- One of three supports under a sloping card tray that catches foam balls on a small robot.
- Datum: y from the axle toward the tail; heights from the deck's top.
- It stands against the flat face of a plywood wall. The wall is 96 high up to y 39.5, then falls to about 90 at y 56. Glue may be used on it.
- Tray: at the wall its underside is at 96.2 at y 36 and at 95.0 at y 56; away from the wall it rises at 5.5°. Its 3 mm floor ends 0.5 short of the wall, and has a notch in that edge, 12.6 long and 2.8 deep, centred at y 46.
- Deck: a slot 12.2 × 3.2, 5 deep, also centred at y 46.
- Load: its share of the tray and of 20 g of balls.
- One per robot, one robot a year.

The load is well under a newton, and the wall beside the post keeps it from buckling. A strip of 3 mm card, glued to the wall over most of its height, is therefore enough. The laser cuts it in seconds from the same kind of sheet as the tray.

It is 20 mm wide, from y 36 to 56, for a good glue area. The top is cut to the tray's slope, 96.2 mm falling to 95.0 mm, so the tray rests on the shoulders at both sides of the tenon and takes its fall toward the tail from the post. Across the card's thickness the top is square: the tray bears at the wall's side, and glue fills the 0.3 mm left under it at the other face.

Each end has a tenon 12 mm wide. The lower one goes 4.5 mm into the deck and has bevelled tips. The upper one is 2 mm high, so it locates the tray in its notch but stays below the floor's upper face. The laser leaves sharp inside corners, so the tenons need no reliefs.

The model, in FreeCAD:

```python
"""Side post, drawn flat: x runs from the axle toward the tail, y is the height over the deck's top, and z the thickness, toward the wall.

The constants and tray_height keep the robot's axes: x along the axle toward the wall, y toward the tail, z up from the floor."""

import math
import FreeCAD as App
import Part
from FreeCAD import Vector

CARD = 3
TENON_L = 4.5
LEAD_IN = 0.5
DECK_TOP = 52
WALL_X = 18
TRAY_AT = (17.5, 32.5, 148.5)
TRAY_FALL_BACK, TRAY_FALL_SIDE = 3.5, 5.5  # down toward the tail and toward the wall, degrees
SIDE_POST_Y, SIDE_POST_W = 36, 20
POST_TENON = 12
POST_TIP = 2


def tenon(span, length):
    """Corners of a tenon, from the edge y = 0."""
    (start, end), neck = span, length - math.copysign(LEAD_IN, length)
    return [(start, 0), (start, neck), (start + LEAD_IN, length), (end - LEAD_IN, length), (end, neck), (end, 0)]


TRAY = App.Placement(
    Vector(*TRAY_AT),
    App.Rotation(Vector(1, 0, 0), -TRAY_FALL_BACK) * App.Rotation(Vector(0, 1, 0), TRAY_FALL_SIDE),
)


def tray_height(x, y):
    """Height of the tray's underside over the deck."""
    n = TRAY.Rotation.multVec(Vector(0, 0, 1))
    return TRAY_AT[2] - (n.x * (x - TRAY_AT[0]) + n.y * (y - TRAY_AT[1])) / n.z - DECK_TOP


start = SIDE_POST_Y
width = SIDE_POST_W
span = (start + (width - POST_TENON) / 2, start + (width + POST_TENON) / 2)
height = lambda y: tray_height(WALL_X, y)

end = start + width
tip = [(span[1], height(span[1])), (span[1], height(span[1]) + POST_TIP), (span[0], height(span[0]) + POST_TIP), (span[0], height(span[0]))]
outline = [(start, 0), *tenon(span, -TENON_L), (end, 0), (end, height(end)), *tip, (start, height(start)), (start, 0)]
post = Part.Face(Part.makePolygon([Vector(x, y, 0) for x, y in outline])).extrude(Vector(0, 0, CARD))

result = post
Part.show(result)
```
